- Links a robot's right upper arm to its elbow, holds the elbow's drive, and is seen from outside.
- Datum: the elbow axis, which runs sideways, and the arm's middle plane.
- Upper arm: ends in a drive that turns a 71 mm hub. The hub's foot lies on the drive's output face, 178 mm above the elbow axis and 15 mm behind it. The hub hangs down 14 mm and has six radial M4 threads, 8 mm below its foot. The arm's cover stands still round it, about 84 mm inside, and ends 160 mm above the elbow axis.
- Elbow drive: seat 9 mm outboard, body 66 mm, eight M3 on a 74 mm circle. It reaches 64 mm inboard of the seat and narrows toward its end.
- Cap: closes the drive's inboard end, 52 mm from the middle plane; 86 mm outside, four M3 on a 76 mm circle.
- Cables with a plug of 10.2 by 5.2 mm, which passes a 12 mm bore, run from the hub's middle to the drive's inboard end.
- The forearm folds 147 degrees forward and 107 back. Its yoke, 90 mm across, turns about the elbow axis from 11 mm outboard.
- Loads: 70 N m at either drive, about 65 N m of bending at the hub.

Two round seats at right angles are joined by a hollow, curved neck that cables must pass. Milled, it would need a big block, and a long cutter to hollow the neck from the hub's end, 137 mm deep and only about 25 mm wide at its foot. I cast it in A356 by the lost-wax process and machine only seats, faces and threads, then paint it.

The barrel is 86 mm across with 4 mm walls, to match the cap. At its outboard end a 14 mm wall takes the drive, so the M3 threads can be blind. Four ribs inside the barrel carry the cap's threads and leave the rest thin.

The upper socket is 82 mm outside and slips over the hub. Countersunk screws lie flush in it.

Between them the neck slims to about 53 by 40 mm near the barrel and sits toward the inboard side, which gives the folding forearm room. Where the neck meets the barrel, a 12 mm wide slot is milled in from the cap's end, so that the cables get past the drive.

CAD program (build123d, mm):

```python
"""Right elbow housing."""

import math
from bisect import bisect
from functools import cache
from itertools import accumulate
from types import SimpleNamespace
from build123d import *

UPPER_ARM = 350
ELBOW_OFFSET = 15  # the elbow lies ahead of both links, so that it folds further forward than back
LEAD_IN = 0.4
PITCH = {2: 0.4, 2.5: 0.45, 3: 0.5, 4: 0.7, 5: 0.8, 6: 1, 8: 1.25}
TAP_DRILL = {2: 1.6, 2.5: 2.05, 3: 2.5, 4: 3.3, 5: 4.2, 6: 5, 8: 6.8}
CLEAR = {2: 2.4, 2.5: 2.9, 3: 3.4, 4: 4.5, 5: 5.5, 6: 6.6, 8: 9}
SMALL = SimpleNamespace(name="small", bearing=(17, 26, 5), front=(17, 23, 4), strip=0.3, flats=16.2, bore=14.5, tube=14, post_circle=45, post_angle=-40, post=2.5, ring=21, board=52,
                        lead_at=21.9, lead=4.3, pads=(4.6, 1.15), coil_at=(22, 62), plug=(10.2, 21, 5.2), plug_at=(15, 5.5), pins=(5, 14.7, 1.9))
LARGE = SimpleNamespace(name="large", bearing=(30, 42, 7), front=(30, 37, 4), strip=0.6, flats=28.4, bore=26, tube=24, post_circle=74, post_angle=-30, post=3, ring=36, board=84,
                        lead_at=37, lead=6.1, pads=(6, 2.15), coil_at=(36.5, 50), plug=(15.5, 28, 8.2), plug_at=(24, 10), pins=(7.2, 21.65, 2.7))
BRAKES = [SimpleNamespace(name=name, rear=rear, d=d, long=long, holds=holds, grams=grams)
          for name, rear, d, long, holds, grams in (("small", SMALL, 38, 10, 0.6, 62), ("large", LARGE, 62, 13, 2.5, 190), ("knee", LARGE, 66, 20, 5, 360))]
RING_WIDE = 2.5
RING_GAP = 0.6
ENCODER_ROOM = 7


def module_size(**sizes):
    """One size of joint module, with the stations along its axis."""
    s = SimpleNamespace(**{"gear": sizes["name"], "unit": f"unit {sizes['name']}", "relief": 0, "lead_at": sizes["brake"].rear.lead_at, **sizes})
    s.rear = s.brake.rear
    s.input_z = -s.depth - 0.5
    s.stack_z = -s.depth - 1 - s.winding - s.stack
    s.wall_z = s.stack_z - s.winding - 1
    s.back_z = s.wall_z - s.rear.bearing[2] - 1
    s.ring_z = s.back_z - s.brake.long - RING_GAP - RING_WIDE
    s.tube_z = s.ring_z - RING_GAP - RING_WIDE
    s.board_z = s.back_z - s.brake.long - ENCODER_ROOM
    return s


S17 = module_size(name=17, brake=BRAKES[0], ratio=120, rated=50, mean=51, peak=70, od=80, flange=11, circle=74, count=8, screw=(3, 20), body=61, depth=14, case=66, lip=3,
                  out=18, out_d=50, out_circle=35, out_count=6, out_screw=4, pilot=22, dowel=(4, 17.5, 10), in_circle=26, in_screw=(2.5, 22),
                  stator=60, stack=12, winding=4.5, gap=43, rotor=33, rim=1.8, torque=0.6, hub=(71, 14, 4), socket=82, grams=(350, 150, 60, 164, 62))
RING_PLATE, HUB_GAP = 12, 2  # a drive's wall thicker than this takes blind threads; a socket stops this far from the output face
SHOULDER_R = 58
ARM_SEAT_Z = -151
TURN_OUT_Z = ARM_SEAT_Z - S17.lip - S17.out
BARREL_R, BARREL_IN, BARREL_OUT = 43, -52, 9
BARREL_WALL, BARREL_SEAT = 4, 14
ELBOW_NECK = ((22, 26, 21, 3, 3, -18, 1), (50, 26.5, 20, 3, 3, -17.5, 4), (80, 28, 24, 3, 3, -16, 9), (110, 34, 33, 2.6, 2.6, -10, 14), (140, 43, 43, 2.1, 2.1, -1, ELBOW_OFFSET), (159, 44, 44, 2, 2, 0, ELBOW_OFFSET))
ELBOW_CORE = ((24, 14, 11, 2, 2, -15, 6), (55, 17, 14.5, 2, 2, -13, 7.5), (85, 21, 20, 2, 2, -10.5, 10.5), (112, 27, 27, 2, 2, -5.5, 13.5), (140, 32.3, 32.3, 2, 2, -1, 14.7), (168, 34, 34, 2, 2, 0, 15), (224, 34.5, 34.5, 2, 2, 0, 15))
YOKE_R = 45
CAPS = {"shoulder": (SHOULDER_R, 16, 9, 102, 3), "elbow": (BARREL_R, 17, 11, 76, 3), "yoke": (YOKE_R, 6, 3, 81, 2.5), "wrist": (34, 6, 2, 61, 2.5)}  # radius, height, bevel, screw circle, screw
X, Y, Z = Vector(1, 0, 0), Vector(0, 1, 0), Vector(0, 0, 1)
HERE = Location()
CUT = Mode.SUBTRACT
CENTRE = [(0, 0)]


def frame(origin=(0, 0, 0), z=Z, x=None):
    """A place whose Z looks along z. Its X is the parent's X, or Y where z lies along X."""
    return Plane(origin, x_dir=x or (Y if abs(Vector(z).X) > 0.99 else X), z_dir=z).location


def facing(way, level, points=CENTRE):
    """Places that look along an axis, at that coordinate; points give the other two coordinates in their order."""
    k = [abs(v) for v in way].index(1)
    return [frame((*p[:k], level, *p[k:]), way) for p in points]


def ring(d, count, start=None, centre=(0, 0)):
    """A bolt circle, straddling the X axis unless it has a start angle."""
    turns = [math.radians((180 / count if start is None else start) + 360 * k / count) for k in range(count)]
    return [(centre[0] + d / 2 * math.cos(t), centre[1] + d / 2 * math.sin(t)) for t in turns]


def outline(*corners):
    """A face through corners (u, v) or (u, v, blend radius)."""
    points, runs = [Vector(*c[:2]) for c in corners], []
    if sum(a.cross(b).Z for a, b in zip(points, points[1:] + points[:1])) < 0:
        return outline(*corners[::-1])
    for k, (p, corner) in enumerate(zip(points, corners)):
        if len(corner) < 3 or not corner[2]:
            runs.append([p])
            continue
        a, b = (points[k - 1] - p).normalized(), (points[(k + 1) % len(points)] - p).normalized()
        half, r = math.acos(a.dot(b)) / 2, corner[2]
        runs.append([p + a * (r / math.tan(half)), p + (a + b).normalized() * (r / math.sin(half) - r), p + b * (r / math.tan(half))])
    edges = []
    for run, following in zip(runs, runs[1:] + runs[:1]):
        edges += [Edge.make_three_point_arc(*run)] if len(run) == 3 else []
        edges += [Edge.make_line(run[-1], following[0])] if (run[-1] - following[0]).length > 1e-6 else []
    return Face(Wire(edges))


def oblong(u0, u1, v0, v1, r=0):
    return outline((u0, v0, r), (u1, v0, r), (u1, v1, r), (u0, v1, r))


def disc(d, centre=(0, 0)):
    return Face(Wire.make_circle(d / 2, Plane((*centre, 0))))


def pad(face, axis, start, end, mode=Mode.ADD):
    """Extrudes a sketch in the part being built."""
    plane = Plane.YZ if axis == X else Plane.XZ if axis == Y else Plane.XY
    extrude(face.moved(Location(axis * start) * plane.location), end - start, dir=axis, mode=mode)


def spun(*profile):
    """A solid of revolution about Z through corners (radius, z)."""
    return Solid.revolve(outline(*profile).moved(Plane.XZ.location), 360, Axis.Z)


def turn(*profile, at=HERE, mode=Mode.ADD):
    """Revolves a profile (radius, z) in the part being built."""
    revolve(outline(*profile).moved(at * Plane.XZ.location), Axis.Z.located(at), mode=mode)


def sleeve(inner, outer, z0, z1, at=HERE, mode=Mode.ADD):
    turn((inner / 2, z0), (outer / 2, z0), (outer / 2, z1), (inner / 2, z1), at=at, mode=mode)


def sink(places, *profile):
    tool = spun(*profile)
    add([tool.moved(at) for at in places], mode=CUT)


def drill(places, d, depth):
    sink(places, (0, 0), (d / 2, 0), (d / 2, -depth), (0, -depth))


def tap(places, m, depth, run_on=2.5, flat=False):
    """Blind threads, with the tap drill's run-on, in pitches, and its point; a flat-bottom drill spares a thin floor."""
    r, floor = TAP_DRILL[m] / 2, -depth - run_on * PITCH[m]
    sink(places, (0, 0), (m / 2, 0), (m / 2, -depth), (r, -depth), (r, floor), (0, floor if flat else floor - 0.6 * r))


def countersink(places, m, depth):
    """Holes for ISO 10642 screws whose heads lie flush with the places."""
    head, r = 1.12 * m + 0.1, CLEAR[m] / 2
    sink(places, (0, 1), (head + 1, 1), (r, r - head), (r, -depth), (0, -depth))


def seat(places, d, depth):
    """A fitted bore with its lead-in."""
    sink(places, (0, 0), (d / 2 + LEAD_IN, 0), (d / 2, -LEAD_IN), (d / 2, -depth), (0, -depth))


def module_seat(s, way, level, thick, centre=(0, 0)):
    """Bore and threads that carry a joint module."""
    seat(facing(way, level, [centre]), s.case, thick)
    places = facing(way, level, ring(s.circle, s.count, centre=centre))
    if thick > RING_PLATE:
        tap(places, s.screw[0], 7.5)
    else:
        drill(places, s.screw[0], thick)


def section(z, a, b, p, q, x, y, lean, count):
    """Evenly spaced points on a superellipse; with lean, on its upper half, which leans in for draft."""
    fine = []
    for k in range(721):
        t = k * math.pi / 720 if lean else k * math.pi / 360 + math.pi / 2
        c, s = round(math.cos(t), 12), round(math.sin(t), 12)
        rise = math.copysign(abs(s) ** (2 / q), s)
        fine.append(Vector(x + (a - math.tan(math.radians(lean)) * b * rise) * math.copysign(abs(c) ** (2 / p), c), y + b * rise, z))
    run = [0, *accumulate((v - u).length for u, v in zip(fine, fine[1:]))]
    spots = [(bisect(run, s := run[-1] * k / count) - 1, s) for k in range(count)]
    return [fine[i] + (fine[i + 1] - fine[i]) * ((s - run[i]) / (run[i + 1] - run[i])) for i, s in spots] + fine[-1:] * bool(lean)


def even(rows):
    """Rows at even steps, on curves through the given ones that never overshoot."""
    rows = [(*r, 0, 0)[:7] for r in rows]
    steps = [math.hypot(b[0] - a[0], max(abs(b[i] - a[i]) + abs(b[i + 4] - a[i + 4]) for i in (1, 2))) for a, b in zip(rows, rows[1:])]
    rates = [[(v - u) / h for u, v in zip(a, b)] for a, b, h in zip(rows, rows[1:], steps)]
    slopes = [rates[0], *([2 * p * q / (p + q) if p * q > 0 else 0 for p, q in zip(a, b)] for a, b in zip(rates, rates[1:])), rates[-1]]
    out, count = [], min(max(round(sum(steps) / 12), 14), 36)
    for i in range(count):
        s, k = i * sum(steps) / (count - 1), 0
        while k < len(steps) - 1 and s > steps[k]:
            s, k = s - steps[k], k + 1
        t, h = s / steps[k], steps[k]
        out.append([(1 + 2 * t) * (1 - t) ** 2 * a + t * (1 - t) ** 2 * h * p + t * t * (3 - 2 * t) * b + t * t * (t - 1) * h * q for a, b, p, q in zip(rows[k], rows[k + 1], slopes[k], slopes[k + 1])])
    return out


@cache
def skin(rows, wall=0, lean=0):
    """A smooth solid along Z through rows, or the room that lies wall inside it. With lean, only the half toward +Y."""
    net, wires = [section(*row, lean, 20 if lean else 28) for row in even(rows)], []
    for i, row in enumerate(net):
        points, last = [], len(row) - 1
        for k, p in enumerate(row):
            across = row[min(k + 1, last)] - row[max(k - 1, 0)] if lean else row[(k + 1) % len(row)] - row[k - 1]
            along = net[min(i + 1, len(net) - 1)][k] - net[max(i - 1, 0)][k]
            points.append(p - across.cross(along).normalized() * wall)
        if i in (0, len(net) - 1):
            level = sum(p.Z for p in points) / len(points)
            points = [Vector(p.X, p.Y, level) for p in points]
        if lean:
            points[0], points[-1] = (Vector(p.X, 0, p.Z) for p in (points[0], points[-1]))
            wires.append(Wire([Edge.make_spline(points, parameters=list(range(len(points)))), Edge.make_line(points[-1], points[0])]))
        else:
            wires.append(Wire([Edge.make_spline(points, periodic=True, parameters=list(range(len(points) + 1)))]))
    return Solid.make_loft(wires)


def shell(outside, rooms):
    """The casting: its outer body, less what the cores fill."""
    with BuildPart() as cover:
        add(outside, clean=False)
        for room in rooms:
            add(room, mode=CUT, clean=False)
    return cover.part


def hub_screws(s):
    """Radial screws of a socket, in the frame of the output face."""
    return [Rot(Z=360 * k / s.out_count) * frame((s.socket / 2, 0, (HUB_GAP + s.hub[1]) / 2), X) for k in range(s.out_count)]


def socket(s, at):
    """Bores a socket for the hub on the output face at that place."""
    d, high, m = s.hub
    seat([at * frame((0, 0, HUB_GAP), -Z)], d, high - HUB_GAP)
    countersink([at * p for p in hub_screws(s)], m, 8)


def cap_holes(name):
    return ring(CAPS[name][3], 4) if name == "elbow" else ring(CAPS[name][3], 3, 90)


ELBOW_HUB = frame((0, ELBOW_OFFSET, UPPER_ARM + TURN_OUT_Z), -Z)


def elbow_casting(stock=0):
    """Outer body, the core of the barrel and the core of the neck."""
    top = UPPER_ARM + TURN_OUT_Z - HUB_GAP + stock
    with BuildPart() as body:
        sleeve(0, 2 * BARREL_R, BARREL_IN - stock, BARREL_OUT + stock, frame(z=X, x=-Z - Y))
        add(skin(ELBOW_NECK))
        sleeve(0, S17.socket, ELBOW_NECK[-1][0] - 1, top, Pos(0, ELBOW_OFFSET) * Rot(Z=90))
    with BuildPart() as barrel:
        inside, floor = BARREL_R - BARREL_WALL, BARREL_OUT - BARREL_SEAT
        turn((0, BARREL_IN - 40), (inside, BARREL_IN - 40), (inside, floor, 1), (0, floor), at=frame(z=X))
        for angle in range(45, 360, 90):  # ribs for the cap's screws
            pad(oblong(-4, 4, S17.case / 2 + 1.5, BARREL_R + 4, 3.9).rotate(Axis.Z, angle), X, BARREL_IN - stock, floor, CUT)
        pad(disc(S17.case - 3), X, floor, BARREL_OUT + 2)
    return body.part, [barrel.part, skin(ELBOW_CORE)]


@cache
def make_left_elbow_housing():
    with BuildPart() as housing:
        add(shell(*elbow_casting()))
        module_seat(S17, X, BARREL_OUT, BARREL_SEAT)
        socket(S17, ELBOW_HUB)
        tap(facing(-X, BARREL_IN, cap_holes("elbow")), 3, 8)
        pad(oblong(-6, 6, 25, 40.5, 3.5), X, BARREL_IN, BARREL_IN + 28, CUT)  # the cables pass the brake
    return housing.part


result = mirror(make_left_elbow_housing(), Plane.YZ)
```
